This is the housing of a guided air cylinder: two pistons run in parallel 32 H7 bores, 44 mm apart.

Measured from the front face, each bore holds a rod cover from 4 to 52 and a head cover from 102 to 108. Their flanges are 32.8 across and 1.5 thick, held by 33 x 1.2 bore circlips. Their O-rings sit at 10 and 104.2 and stand at 32.6. Piston seals stand at 32.7 when free and enter from the front.

One G1/8 hose on either side must feed both bores at 52 to 56, another at 98 to 102.

Customers fix it on the centre line at two points 50 apart, by M6 from above or M8 from below, or by four M5 on 50 x 20 in either side. Magnetic switches 6.2 wide slide along the top. The front face needs an M8 thread for a stroke-setting bolt, midway between the bores and 12.5 above their axes; the bolt itself is not fitted.

Pressure is 7 bar, proof 10.5; each cover passes on blows of up to 1.9 kN. Keep within 110 wide and 42 high. 5,000 a year.

A constant section with long grooves suits an extrusion, in 6063-T6. The die forms the feet, the switch grooves (6.6 wide under a 5.6 mouth) and both bores undersize.

I make it 112 long, which leaves metal outside each circlip, and 38 high, with 3 mm round the bores. The 12 mm web takes 6.9 mm mounting holes with about 2.5 mm each side. At 98 wide, the outer walls are 11 mm and hold the port threads.

A 4.5 mm passage joins opposite ports through both bores, 1.9 mm ahead of the port axes so that the rear one misses the O-rings. Where the front one opens, a 33 mm undercut lets the piston seals pass untouched. There the wall is 2.5 mm, and proof pressure gives 1.05 x 16.5 / 2.5 = 7 MPa.

Cross holes come before boring, which removes their burrs. Honing to 32.03 leaves room for 25 microns of hard anodising.

The model, in FreeCAD:

```python
"""Body."""

import math
import FreeCAD as App
import Part
from FreeCAD import Vector

BORE = 32
PITCH = 44  # between the two bores
SIDES = (-1, 1)  # near and far
M5 = (5, 0.8, 4.2)
M8 = (8, 1.25, 6.8)
PORT = (9.728, 0.907, 8.6)  # Rp 1/8 to ISO 7-1, for R1/8 and G1/8 fittings
POINT = 140  # the drills' point angle
BREAK = 0.3  # chamfer on edges and on the mouths of holes
LEAD_ANGLE = 30  # of every lead-in that a seal passes
LEAD = 0.5  # its height on the radius
LEAD_SLOPE = math.tan(math.radians(LEAD_ANGLE))
LEAD_L = LEAD / LEAD_SLOPE
BODY_L, BODY_W, BODY_H = 112, 98, 38
AXIS_Z = BODY_H / 2
CORNER_R, DIE_R = 0.8, 0.4  # the extrusion's outer corners, and its smallest radius
FOOT_W, MIDDLE_FOOT_W, RELIEF_H = 7.5, 15, 4  # between its feet the underside follows the barrels
SWITCH_PITCH, SWITCH_MOUTH, SWITCH_W, SWITCH_DEPTH, SWITCH_LIP = 76, 5.6, 6.6, 4.5, 1.2  # the lips keep in a magnetic switch 6.2 wide
MOUNT_X = (30, 80)
MOUNT_D, MOUNT_CBORE_D, MOUNT_CBORE_L = 6.9, 11, 6.5  # for ISO 4762 M6 from above
MOUNT_THREAD_L = 12  # M8 from below
SIDE_HOLE_PITCH, SIDE_THREAD_L, SIDE_DRILL_L = 20, 7.5, 10  # M5; the far side repeats the near one
PORT_X = (56, 102)  # retract, extend
PORT_THREAD_L, PORT_DRILL_L = 7.5, 9
PASSAGE_D, PASSAGE_AHEAD = 4.5, 1.9  # from port to port through both bores, ahead of the ports' axes to clear the head covers' O-rings
UNDERCUT_L = 6  # round each bore at the retract passage, so that the piston seal goes by without touching its edges
STOP_RISE = 12.5  # above the axes: M8 for a stroke-setting bolt, which is not fitted
STOP_THREAD_L, STOP_DRILL_L = 17, 20
BORE_HONED_D = BORE + 0.03  # H7 once it has its 25 microns of hard anodising; polished to Ra 0.2
SEAT_D = BORE + 2 * LEAD  # the covers' seats and the undercuts: wider than a fitted O-ring (32.6) or piston seal (32.7)
CLIP_T = 1.2
CLIP_GROOVE_D, CLIP_GROOVE_W = 34.7, 1.3  # the same at the rear
COVER_SUNK = 4  # the air holds each cover on its circlip, this far inside the body
CLIP_FROM = COVER_SUNK - CLIP_T  # the groove's outer wall
COVER_FLANGE = 1.5  # lies between the circlip and the seat's cone
COVER_END_PLAY = 0.2  # to the seat's cone, so that the circlip always goes in
SEAT_L = COVER_SUNK + COVER_FLANGE + COVER_END_PLAY
PASSAGE_X = tuple(x - PASSAGE_AHEAD for x in PORT_X)
UNDERCUT_X = PASSAGE_X[0]


def point_length(d):
    """How far a drill's point runs ahead of its full diameter."""
    return d / 2 / math.tan(math.radians(POINT / 2))


def turned(*corners):
    """A solid turned about z, from its (radius, z) corners."""
    points = [Vector(r, 0, z) for r, z in corners]
    half = Part.Face(Part.makePolygon(points + points[:1]))
    return half.revolve(Vector(0, 0, 0), Vector(0, 0, 1), 360)


def plain_hole(d, depth):
    """The room of a flat-bottomed hole with a chamfered mouth, from z = 0 down."""
    return turned((0, 0), (0, -depth), (d / 2, -depth), (d / 2, -BREAK), (d / 2 + BREAK, 0))


def tapped_hole(thread, length, drilled, flat=False):
    """The room of a blind tapped hole with a chamfered mouth, from z = 0 down."""
    r, core = thread[0] / 2, thread[2] / 2
    corners = [(0, 0), (0, -drilled if flat else -drilled - point_length(thread[2])),
               (core, -drilled), (core, -length), (r, -length), (r, -BREAK), (r + BREAK, 0)]
    return turned(*corners)


def cover_seat():
    """The room of a cover's seat, from z = 0 down: lead-in, circlip groove and the cone that leads the seals into the bore."""
    r, groove, inner_wall = SEAT_D / 2, CLIP_GROOVE_D / 2, CLIP_FROM + CLIP_GROOVE_W
    return turned((0, 0), (0, -SEAT_L - LEAD_L), (BORE / 2, -SEAT_L - LEAD_L), (r, -SEAT_L),
                  (r, -inner_wall), (groove, -inner_wall), (groove, -CLIP_FROM), (r, -CLIP_FROM),
                  (r, -LEAD_L), (r + LEAD, 0))


def bore_undercut():
    """The room of an undercut in the bore, about z = 0, with a lead-in on each side."""
    floor, mouth = UNDERCUT_L / 2, UNDERCUT_L / 2 + LEAD_L
    return turned((0, -mouth), (BORE / 2, -mouth), (SEAT_D / 2, -floor), (SEAT_D / 2, floor), (BORE / 2, mouth), (0, mouth))


def facing(shape, at, outward):
    """A copy of the shape on a face, with z pointing out of it."""
    place = App.Placement(Vector(*at), App.Rotation(Vector(0, 0, 1), Vector(*outward)))
    return shape.transformed(place.toMatrix())


def lengthwise(shape):
    """The edges that run along the extrusion."""
    return [e for e in shape.Edges if e.BoundBox.XLength > BODY_L / 2]


def body_extrusion(bore):
    """The body's extrusion, with its width along y and up from the mounting face."""
    half_w = BODY_W / 2
    barrel = math.sqrt(AXIS_Z ** 2 - (AXIS_Z - RELIEF_H) ** 2)  # half the barrel's width at the top of the reliefs
    edges = []
    start = Vector(0, -half_w, 0)
    for side in SIDES:
        y = side * PITCH / 2
        y1, y2 = sorted((side * MIDDLE_FOOT_W / 2, side * (half_w - FOOT_W)))
        left, right = Vector(0, y - barrel, RELIEF_H), Vector(0, y + barrel, RELIEF_H)
        edges += Part.makePolygon([start, Vector(0, y1, 0), Vector(0, y1, RELIEF_H), left]).Edges
        edges.append(Part.Arc(left, Vector(0, y, 0), right).toShape())  # the barrels
        start = Vector(0, y2, 0)
        edges += Part.makePolygon([right, Vector(0, y2, RELIEF_H), start]).Edges
    edges += Part.makePolygon([start, Vector(0, half_w, 0), Vector(0, half_w, BODY_H),
                               Vector(0, -half_w, BODY_H), Vector(0, -half_w, 0)]).Edges
    solid = Part.Face(Part.Wire(edges)).extrude(Vector(BODY_L, 0, 0))
    solid = solid.makeFillet(CORNER_R, lengthwise(solid))
    # switch slots
    for side in SIDES:
        y, z = side * SWITCH_PITCH / 2, BODY_H - SWITCH_DEPTH
        mouth = Part.makeBox(BODY_L, SWITCH_MOUTH, SWITCH_DEPTH, Vector(0, y - SWITCH_MOUTH / 2, z))
        room = Part.makeBox(BODY_L, SWITCH_W, SWITCH_DEPTH - SWITCH_LIP, Vector(0, y - SWITCH_W / 2, z))
        room = room.makeFillet(DIE_R, lengthwise(room))
        solid = solid.cut(room.fuse(mouth).removeSplitter())
    solid = solid.removeSplitter()
    lips = [e for e in lengthwise(solid)
            if e.CenterOfMass.z > BODY_H - 0.01 and abs(abs(e.CenterOfMass.y) - SWITCH_PITCH / 2) < SWITCH_MOUTH]
    solid = solid.makeFillet(DIE_R, lips)
    for side in SIDES:
        solid = solid.cut(Part.makeCylinder(bore / 2, BODY_L, Vector(0, side * PITCH / 2, AXIS_Z), Vector(1, 0, 0)))
    return solid


seat, undercut = cover_seat(), bore_undercut()
port = tapped_hole(PORT, PORT_THREAD_L, PORT_DRILL_L, flat=True)
side_hole = tapped_hole(M5, SIDE_THREAD_L, SIDE_DRILL_L)
stop_hole = tapped_hole(M8, STOP_THREAD_L, STOP_DRILL_L)
counterbore, mount_thread = plain_hole(MOUNT_CBORE_D, MOUNT_CBORE_L), plain_hole(M8[0], MOUNT_THREAD_L)
body = body_extrusion(BORE_HONED_D)
# seats of the rod covers and head covers
for x, out in ((0, -1), (BODY_L, 1)):
    for side in SIDES:
        body = body.cut(facing(seat, (x, side * PITCH / 2, AXIS_Z), (out, 0, 0)))
# undercuts, into which the retract passage opens
for side in SIDES:
    body = body.cut(facing(undercut, (UNDERCUT_X, side * PITCH / 2, AXIS_Z), (1, 0, 0)))
# ports, and the passages that join them to both bores
for x in PORT_X:
    for side in SIDES:
        body = body.cut(facing(port, (x, side * BODY_W / 2, AXIS_Z), (0, side, 0)))
passage_l = BODY_W - 2 * PORT_THREAD_L
for x in PASSAGE_X:
    body = body.cut(Part.makeCylinder(PASSAGE_D / 2, passage_l, Vector(x, -passage_l / 2, AXIS_Z), Vector(0, 1, 0)))
# mounting holes in the sides
for x in MOUNT_X:
    for side in SIDES:
        for row in (-1, 1):
            body = body.cut(facing(side_hole, (x, side * BODY_W / 2, AXIS_Z + row * SIDE_HOLE_PITCH / 2), (0, side, 0)))
# mounting holes through the web
for x in MOUNT_X:
    body = body.cut(Part.makeCylinder(MOUNT_D / 2, BODY_H, Vector(x, 0, 0)))
    body = body.cut(counterbore.translated(Vector(x, 0, BODY_H)))
    body = body.cut(facing(mount_thread, (x, 0, 0), (0, 0, -1)))
# stop bolt hole
body = body.cut(facing(stop_hole, (0, 0, AXIS_Z + STOP_RISE), (-1, 0, 0)))

result = body
Part.show(result)
```
